Behind the rear wall of a small humanoid robot, one part must carry the power electronics and their cover, and pass on 600 N when the robot falls on that cover. All positions are across and up from its centre. Four M3 standoffs, 35 mm long, reach it from the wall at (±58, ±22). On its rear go a 76 × 34 mm circuit board with M3 holes at (±34, −2) and (±34, −28), and the cover, whose M3 screws lie at (±46, ±28). A regulator 46 mm wide, 30 mm high and 16 mm thick goes in the gap in front, centred between its M3 ears at (±27, −5). Supply leads must pass with their plugs on, through a grommet that needs a 33 × 17 mm hole. There is room for 150 × 90 mm, and five are needed a year.

Everything here screws to one plane from two sides, so a flat plate is enough. I cut it by laser from 2 mm 6061-T6; with no folds, I can use the stronger alloy.

An outline of 132 × 74 mm with 9 mm corners takes in all the screws and gives the cover a rim to land on. At the sides that rim ends 8 mm outside the standoffs, so what lands there in a fall has a short way to them.

The standoffs get plain 3.2 mm holes. The board, regulator and cover get 4.2 mm holes for self-clinching posts and nuts: 2 mm of aluminium is too thin for a good M3 thread, and nobody can hold a loose nut in the gap.

The grommet's hole sits at (16, 23), above the board and the regulator, and leaves 5.5 mm of plate at the top edge.

The model, in OpenSCAD:

```openscad
// Back plate. Z points backward, Y up.

$fn = 96;

SHEET = 2;
CLEAR = 3.2;
CLINCH_HOLE = 4.2;
GROMMET_BORE = [30, 14];  // every supply lead passes with its plug on
GROMMET_LIP = 1.5;
BACK_W = 132;
BACK_H = 74;
BACK_R = 9;
BACK_POSTS = [for (y = [58, -58], z = [22, -22]) [y, z]];  // close to the rear wall's folds, which take a fall
COVER_SCREWS = [for (y = [46, -46], z = [28, -28]) [y, z]];
BACK_WAY = [16, 23];
POWER_Z = -15;
POWER_HOLES = [for (x = [34, -34], y = [13, -13]) [x, POWER_Z + y]];
REGULATOR_EARS = 27;
REGULATOR_Z = -5;

module circles(spots, d) {
    for (spot = spots)
        translate(spot) circle(d = d);
}

// A grommet's bore, grown by over all round.
module oval(over) {
    size = GROMMET_BORE + 2 * [over, over];
    hull()
        for (side = [-1, 1])
            translate([side * (size.x - size.y) / 2, 0]) circle(d = size.y);
}

linear_extrude(SHEET)
    difference() {
        offset(r = BACK_R)
            square([BACK_W - 2 * BACK_R, BACK_H - 2 * BACK_R], center = true);
        circles(BACK_POSTS, CLEAR);
        circles(concat(COVER_SCREWS, POWER_HOLES), CLINCH_HOLE);
        circles([for (x = [REGULATOR_EARS, -REGULATOR_EARS]) [x, REGULATOR_Z]], CLINCH_HOLE);
        translate(BACK_WAY) oval(GROMMET_LIP);
    }
```
